Sheet covers of about 20 kg hang over the rails of a floor track and come off for service. Each is held at three points along the side of the base tube by this part.

- Starts at the tube's upright wall and ends at the cover's inner face, 57 mm out.
- The cover has a 7 mm hole on the part's axis, for an M6 x 12 screw with a 0.7 mm tooth washer; the sheet is 3 mm thick.
- A 10 mm thick rib in the cover rests on the part, 15 mm above the axis, over the outer 40 mm.
- The wall is flat up to 19 mm above the axis.
- One post may take the whole cover, 200 N, while it is being fitted.
- 144 a year.

A piece of 30 mm square S355 bar, sawn to 57 mm, does the whole job. Its upper face lies 15 mm above the axis, where the rib needs a seat, and leaves 4 mm of flat wall for the weld. Round bar would give the rib only a line to stand on.

Strength is no issue: 200 N at 57 mm is 2.5 MPa. The outer end has an M6 thread 16 mm deep in a hole drilled 20 mm deep. The screw reaches about 8 mm into it, so it never bottoms. The steel post also carries the earth path from the tooth washer to the base.

The model, in FreeCAD:

```python
"""Cover post. Stands on z = 0 against the tube."""

import FreeCAD as App
import Part
from FreeCAD import Vector

TAP_DRILL = {5: 4.2, 6: 5, 8: 6.8, 10: 8.5, 12: 10.2, 16: 14, 20: 17.5, 24: 21}
BEAM_TUBE = (120, 200, 8, 16)
BASE_GAUGE = 440
BASE_W = BASE_GAUGE + BEAM_TUBE[0]
COVER_Y = (165, 340)
COVER_T = 3
POST = (COVER_Y[1] - COVER_T - BASE_W / 2, 30, 30)  # carries the cover
POST_THREAD = 16


def holes(shape, points, z, d, depth):
    return shape.cut([Part.makeCylinder(d / 2, depth, Vector(x, y, z - depth)) for x, y in points])


part = Part.makeBox(POST[1], POST[2], POST[0], Vector(-POST[1] / 2, -POST[2] / 2, 0))
part = holes(part, [(0, 0)], POST[0], TAP_DRILL[6], POST_THREAD + 4)
part = holes(part, [(0, 0)], POST[0], 6, POST_THREAD)

result = part
Part.show(result)
```
